Holds the moving coil of a linear motor in the gap between its magnets.

- Datum: the gap's middle, on the coil's axis
- Coil: 89 mm square with 41.5 mm corners, 14 mm square eye, 12.7 mm thick; 385 N peak in its plane, 20 W of heat
- Gap: 21.5 mm. Sway takes 2.2 mm to either side, tilt 1.4 mm more at the foot
- Lift: ±3.2 mm; a fixed spacer lies 52 mm below the datum
- Hanger above: seat 6.95 mm behind the datum, ledge 68 mm above it, two M6 threads 61 mm apart at 59 mm
- Two leads in a sleeve 3.17 mm thick leave 48 mm above the datum, left in some motors and right in others. A clamp 9.4 x 18 x 1.21 mm with an M3 button screw squeezes them to 2.5 mm; nothing may stand proud
- 320 a year

Every millimetre of thickness costs clearance to the magnets. The coil needs 12.7 mm; I add a 1 mm floor and 0.2 mm above the coil. That makes 13.9 mm and leaves 3.8 mm each side, against 3.6 mm for full sway and tilt together.

It is milled from aluminium bar: not magnetic, light, and a good path for the coil's 20 W up to the hanger. The coil is bonded into a pocket with 0.3 mm of play, round an island that fills its eye.

The plate is 93 mm wide, which leaves a 1.7 mm wall beside the coil. Its foot ends 46.5 mm below the middle, still 2.2 mm above the spacer's level at full drop.

The lead groove runs out at both edges, each with a seat and an M3 thread for the clamp, so one part serves every motor. The seats are 3 mm deep, enough for clamp and screw head, and the groove goes 2.5 mm deeper, which sets the squeeze on the sleeve.

The part in build123d (millimetres):

```python
"""Coil carrier. Its back on z = 0, 6.95 mm behind the datum; the coil's axis on z, y up."""

from build123d import *

SWAY = 2.2
YOKE_GAP = 45.5
MAGNET_T = 12
AIR_GAP = SWAY + 1.6  # the fullest roll between the lift stops takes 1.4 more at the foot of the coil
CARRIER_W, CARRIER_TOP, CARRIER_T = 93, 68, YOKE_GAP - 2 * (MAGNET_T + AIR_GAP)
CARRIER_FLOOR = 1
LEAD_V, LEAD_GROOVE, LEAD_DEPTH, LEAD_GATE = 48, 6, 5.5, 44
KEEPER_W = 9.4
KEEPER_L = 18
KEEPER_V = 41
KEEPER_SEAT = 10
KEEPER_SINK = 3
KEEPER_U = (CARRIER_W - KEEPER_SEAT) / 2
COIL = 89
COIL_EYE = 14
COIL_R = 4
COIL_PLAY = 0.3
HANGER_SCREW = 30.5
CARRIER_SCREW_V = 59
CARRIER_SINK = 7.5
PITCH = {3: 0.5, 4: 0.7, 5: 0.8, 6: 1, 8: 1.25, 10: 1.5, 12: 1.75, 16: 2}
CLEARANCE = {3: 3.4, 4: 4.5, 5: 5.5, 6: 6.6, 8: 9, 10: 11}  # ISO 273, medium
COUNTERBORE = {4: 8, 6: 11}
SIDES = (-1, 1)
UP = (0, 0, 1)
RIGHT = (1, 0, 0)
REAR = (0, 1, 0)
BELOW = (Align.CENTER, Align.CENTER, Align.MAX)


def spot(x, y, z, way=UP, across=None):
    """A place on a face that looks along way; holes and screws run the other way."""
    return Location(Plane((x, y, z), x_dir=across or (REAR if way[0] else RIGHT), z_dir=way))


def drill(places, d, depth):
    with Locations(*places):
        Cylinder(d / 2, depth, align=BELOW, mode=Mode.SUBTRACT)


def tap(places, d, depth):
    """A blind thread, its core drilled three pitches deeper."""
    drill(places, d, depth)
    drill(places, round(d - PITCH[d], 1), depth + 3 * PITCH[d])


def slab(x0, x1, y0, y1, z0, z1, mode=Mode.ADD):
    with Locations(((x0 + x1) / 2, (y0 + y1) / 2, (z0 + z1) / 2)):
        Box(abs(x1 - x0), abs(y1 - y0), abs(z1 - z0), mode=mode)


def winding_room(play):
    with BuildSketch() as room:
        RectangleRounded(COIL + 2 * play, COIL + 2 * play, COIL_R + (COIL - COIL_EYE) / 2 + play)
        RectangleRounded(COIL_EYE - 2 * play, COIL_EYE - 2 * play, COIL_R - play, mode=Mode.SUBTRACT)
    return room.sketch


screws = [spot(s * HANGER_SCREW, CARRIER_SCREW_V, CARRIER_T) for s in SIDES]
with BuildPart() as carrier:
    slab(-CARRIER_W / 2, CARRIER_W / 2, -CARRIER_W / 2, CARRIER_TOP, 0, CARRIER_T)
    extrude(Pos(0, 0, CARRIER_FLOOR) * winding_room(COIL_PLAY), CARRIER_T, mode=Mode.SUBTRACT)
    slab(-CARRIER_W / 2, CARRIER_W / 2, LEAD_V - LEAD_GROOVE / 2, LEAD_V + LEAD_GROOVE / 2, CARRIER_T - LEAD_DEPTH, CARRIER_T, Mode.SUBTRACT)  # the leads leave at either edge
    slab(-LEAD_GATE / 2, LEAD_GATE / 2, COIL / 2 - 6, LEAD_V, CARRIER_T - LEAD_DEPTH, CARRIER_T, Mode.SUBTRACT)
    with BuildSketch(Plane.XY.offset(CARRIER_T)):  # seats for the lead clamp
        with Locations(*[(s * CARRIER_W / 2, KEEPER_V - KEEPER_SEAT / 2) for s in SIDES]):
            RectangleRounded(2 * KEEPER_SEAT, KEEPER_L + KEEPER_SEAT - KEEPER_W, 2.4, align=(Align.CENTER, Align.MIN))
    extrude(amount=-KEEPER_SINK, mode=Mode.SUBTRACT)
    tap([spot(s * KEEPER_U, KEEPER_V, CARRIER_T - KEEPER_SINK) for s in SIDES], 3, 6.5)
    drill(screws, CLEARANCE[6], CARRIER_T)
    drill(screws, COUNTERBORE[6], CARRIER_SINK)

result = carrier.part
```
